This gear makes the last step before a servo's output. It turns freely on a fixed 1.5 mm steel pin, greased, at up to 190 rpm. Count heights from the output gear's underside.

The output gear has 26 teeth, module 0.6, 20°, tip diameter 16.6 mm, is 4.7 mm thick and sits 11.2 mm from the pin; it must turn 26:11 slower than this gear. Above its teeth it has a neck 6.6 mm across. On the other side, 9.5 mm from the pin, a 9-tooth pinion drives this gear at 29:9: module 0.5, 22.5°, tip diameter 5.75 mm, from 3.6 to 8.2 mm.

Another gear on the same pin ends at −0.05 mm. From above, a case boss up to 4 mm across comes down round the pin to 7.15 mm, and the rest of the case starts at 8.35 mm. Stall puts 38 N on the driven teeth and 75 N on the driving ones. We need 100,000 yearly.

With 75 N on its small teeth, this gear needs strength before low friction. It is moulded in glass-filled nylon, good for about 110 MPa when moist, against an estimated 76 to 78 MPa at the roots.

The 11-tooth pinion is 4.95 mm long. It covers the output gear's full face and lifts the 29-tooth wheel 0.25 mm clear of that gear's teeth. The wheel is 3.25 mm thick, and its 15.2 mm tip circle passes the output's neck by 0.3 mm.

The case's boss comes down lower than the wheel's top, so the wheel has a dish 1.2 mm deep and 10.6 mm across, with a 1.2 mm rim left under the teeth. Three small pads in the dish, flush with the top face, take the gates; they stand 3.8 mm from the axis, clear of the boss. The bore is 1.54 mm and guides the gear over 7 mm.

The part in CadQuery (millimetres):

```python
"""Third gear."""

from math import acos, cos, pi, radians, sin, tan
import cadquery as cq

INSIDE_R = 0.4


class Stage:
    def __init__(self, module, pinion, wheel, centres, angle, shift, backlash, pinion_tip, wheel_tip):
        self.module = module
        self.pinion = pinion
        self.wheel = wheel
        self.centres = centres
        self.angle = angle
        self.shift = shift
        self.backlash = backlash
        self.pinion_tip = pinion_tip
        self.wheel_tip = wheel_tip


STAGE_3 = Stage(0.5, 9, 29, 9.5, 22.5, 0.25, 0.04, 5.75, 15.2)
STAGE_4 = Stage(0.6, 11, 26, 11.2, 20.0, 0.1, 0.03, 8.1, 16.6)
TIP_CLEARANCE = 0.25  # modules
FACE_3, FACE_4 = 3.25, 4.7
WHEEL_GAP = 0.25
PIN_D = 1.5
PIN_CHAMFER = 0.15
GEAR_PLAY = 0.04
DISH_D, DISH_DEPTH, GATE_3_R, GATE_PAD_D = 10.6, 1.2, 3.8, 1.4  # third gear; the long pin's upper boss reaches into its dish
GATES = 3


def gear_plan(z, stage, wheel, facing):
    """Involute teeth joined by one full radius at the root. A pinion points a tooth, and a wheel a gap, toward the angle facing."""
    def involute(angle):
        return tan(angle) - angle

    def polar(r, angle):
        return r * cos(angle), r * sin(angle)

    all_teeth, cutting = stage.pinion + stage.wheel, radians(stage.angle)
    working = acos(stage.module * all_teeth / 2 * cos(cutting) / stage.centres)
    teeth, tip_d, mate_d = (stage.wheel, stage.wheel_tip, stage.pinion_tip) if wheel else (stage.pinion, stage.pinion_tip, stage.wheel_tip)
    step, base_r, tip_r = 2 * pi / teeth, stage.module * teeth / 2 * cos(cutting), tip_d / 2
    root_r = stage.centres - mate_d / 2 - TIP_CLEARANCE * stage.module
    on_pitch = (pi / 2 + 2 * stage.shift * tan(cutting)) / stage.pinion + involute(cutting) - involute(working)
    if wheel:
        on_pitch = (pi - stage.pinion * on_pitch - stage.backlash * all_teeth / (2 * stage.centres)) / stage.wheel

    def roll(r):
        return acos(min(base_r / r, 1))

    def half_angle(r):
        return on_pitch + involute(working) - involute(roll(r))

    def root_bottom(r):
        """How deep the radius reaches that is tangent to both flanks at r."""
        half_gap = step / 2 - half_angle(r)
        return r * cos(half_gap) - r * sin(half_gap) * tan(pi / 4 - (half_gap + roll(r)) / 2)

    form_r = min((root_r + stage.module * k / 500 for k in range(500)), key=lambda r: abs(root_bottom(r) - root_r))
    radii = [form_r + (tip_r - form_r) * (k / 4) ** 1.5 for k in range(5)]
    first = radians(facing) + step * wheel / 2
    plan = cq.Workplane("XY", origin=(0, 0, z)).moveTo(*polar(form_r, first - half_angle(form_r)))
    for k in range(teeth):
        middle = first + step * k
        plan = (
            plan
            .spline([polar(r, middle - half_angle(r)) for r in radii[1:]], includeCurrent=True)
            .threePointArc(polar(tip_r, middle), polar(tip_r, middle + half_angle(tip_r)))
            .spline([polar(r, middle + half_angle(r)) for r in radii[-2::-1]], includeCurrent=True)
            .threePointArc(polar(root_r, middle + step / 2), polar(form_r, middle + step - half_angle(form_r)))
        )
    return plan.close()


def running_bore(foot, top):
    """Half the section of a gear's bore, with a lead-in for its pin."""
    r = (PIN_D + GEAR_PLAY) / 2
    return (
        cq.Workplane("XZ")
        .polyline([(0, foot), (r + PIN_CHAMFER, foot), (r, foot + PIN_CHAMFER), (r, top), (0, top)])
        .close()
    )


wheel_z = FACE_4 + WHEEL_GAP
top = wheel_z + FACE_3
dish_z = top - DISH_DEPTH

gear = gear_plan(0, STAGE_4, False, 90).extrude(wheel_z)
gear = gear.union(gear_plan(wheel_z, STAGE_3, True, -90).extrude(FACE_3))

dish = cq.Solid.makeCone(DISH_D / 2 - 0.3, DISH_D / 2, DISH_DEPTH, pnt=cq.Vector(0, 0, dish_z))
gear = gear.cut(cq.Workplane(obj=dish))
gear = (
    gear.edges("%CIRCLE")
    .filter(lambda e: abs(e.Center().z - dish_z) < 0.01)
    .fillet(INSIDE_R)
)

# gate pads, which pass between the top case's bosses
pad = cq.Solid.makeCone(GATE_PAD_D / 2 + 0.2, GATE_PAD_D / 2, DISH_DEPTH)
pads = (
    cq.Workplane("XY", origin=(0, 0, dish_z))
    .polarArray(GATE_3_R, 90, 360, GATES)
    .eachpoint(lambda loc: pad.moved(loc), useLocalCoordinates=True)
)
gear = gear.union(pads)

gear = gear.cut(running_bore(0, top).revolve(360, (0, 0, 0), (0, 1, 0)))

result = gear
```
